The crank sits on the end of a breaker's cam shaft and links it to the closing spring. Distances run outward from the outer face of a ratchet wheel, which is 8 thick and sits just inboard. The wheel must turn with your piece: hand charging puts up to 43 N m through it.

The shaft is Ø20 with a 6 x 6 key, 25 long, and ends at 19. A Ø30 shoulder on it, level with the wheel's inner face, stops your piece. A Ø14 press-fit pin carries the spring at a radius of 25, at 157° from the key, counter-clockwise as seen from the shaft's outer end. The spring's eye is 20 wide and centred at 52.5. It pulls with up to 2,180 N, square to the shaft, and its torque stays under 43 N m.

Nothing may work loose under the jolt of closing. Indoors, lightly greased, 200 a year.

The spring pulls far outboard of the shaft's end, so the pin needs support close to it. A boss 28 mm across runs out to 42 mm, half a millimetre short of the eye. The pin then overhangs 10.5 mm and bends with 2,180 × 10.5 / 269 = 85 MPa. At the boss's root the arm is 33.5 mm, and the stress 36 MPa.

A 12 mm web joins boss and hub. Inboard, a tenon of 31 mm with two flats 26 apart carries the ratchet wheel, so the wheel needs no key of its own. The hub's shoulder locates it.

The shaft's key takes 43 N m / 10 mm = 4.3 kN. Over 19 x 2.5 mm that is 91 MPa, which C45 bears unhardened. An M6 set screw on the key holds the crank in place. It goes into a clean thread with a locking adhesive, or the jolts of closing would work it loose.

The offset shape is milled from solid, from two sides.

The part in CadQuery (millimetres):

```python
"""Spring crank."""

import math
import cadquery as cq


def polar(radius, angle):
    return radius * math.cos(math.radians(angle)), radius * math.sin(math.radians(angle))


PRESS_FIT = 0.03
KEYWAY_W = 6.05
KEYWAY_TOP = 12.8
SHAFT_D = 20
SPRING_CRANK_R = 25
SPRING_ANGLE = -15
PAST_CENTRE = 8
SPRING_PIN_ANGLE = SPRING_ANGLE + 180 - PAST_CENTRE
SPRING_PIN_D = 14
RATCHET_T = 8


def keyed_bore(z0, z1):
    """The bore of a hub on the cam shaft, for a 6 x 6 key of DIN 6885."""
    bore = cq.Workplane("XY", origin=(0, 0, z0)).circle(SHAFT_D / 2).extrude(z1 - z0)
    keyway = (
        cq.Workplane("XY", origin=(0, 0, z0))
        .center(KEYWAY_TOP / 2, 0)
        .rect(KEYWAY_TOP, KEYWAY_W)
        .extrude(z1 - z0)
    )
    return bore.union(keyway)


CRANK_HUB_L = 7
SPRING_CRANK_L = 19
CRANK_HUB_D = 32
SET_SCREW_Z = 13
CRANK_BOSS_D, CRANK_BOSS_L, TENON_D, TENON_FLATS, TENON_CORNER = 28, 42, 31, 26, 2


def tenon(d, flats):
    """A round with two flats: the spring crank carries the ratchet wheel on it."""
    return (
        cq.Workplane("XY", origin=(0, 0, -RATCHET_T))
        .circle(d / 2)
        .extrude(RATCHET_T)
        .intersect(cq.Workplane("XY").box(2 * d, flats, 4 * RATCHET_T))
        .edges("|Z")
        .filter(lambda e: abs(e.Center().y) > 1)
        .fillet(TENON_CORNER)
    )


SPRING_PIN = polar(SPRING_CRANK_R, SPRING_PIN_ANGLE)


def spring_crank_outline():
    return (
        cq.Workplane("XY", origin=(0, 0, CRANK_HUB_L))
        .center(*polar(20 / 2, SPRING_PIN_ANGLE))
        .slot2D(20 + 40, 40, SPRING_PIN_ANGLE)
    )


def make_spring_crank():
    """The ratchet wheel is pressed against its hub; its boss holds the crank pin to within 11 mm of the spring."""
    hub = cq.Workplane("XY").circle(CRANK_HUB_D / 2).extrude(CRANK_HUB_L)
    boss = (
        cq.Workplane("XY", origin=(0, 0, SPRING_CRANK_L))
        .center(*SPRING_PIN)
        .circle(CRANK_BOSS_D / 2)
        .extrude(CRANK_BOSS_L - SPRING_CRANK_L)
    )
    web = spring_crank_outline().extrude(SPRING_CRANK_L - CRANK_HUB_L)
    pin_hole = (
        cq.Workplane("XY", origin=(0, 0, CRANK_HUB_L))
        .center(*SPRING_PIN)
        .circle(SPRING_PIN_D / 2)
        .extrude(CRANK_BOSS_L - CRANK_HUB_L)
    )
    set_screw = cq.Workplane("YZ").center(0, SET_SCREW_Z).circle(6 / 2).extrude(21)  # set screw on the key
    return (
        hub.union(tenon(TENON_D + PRESS_FIT, TENON_FLATS + PRESS_FIT))
        .union(web)
        .union(boss)
        .cut(keyed_bore(-RATCHET_T, SPRING_CRANK_L))
        .cut(pin_hole)
        .cut(set_screw)
    )


result = make_spring_crank()
```
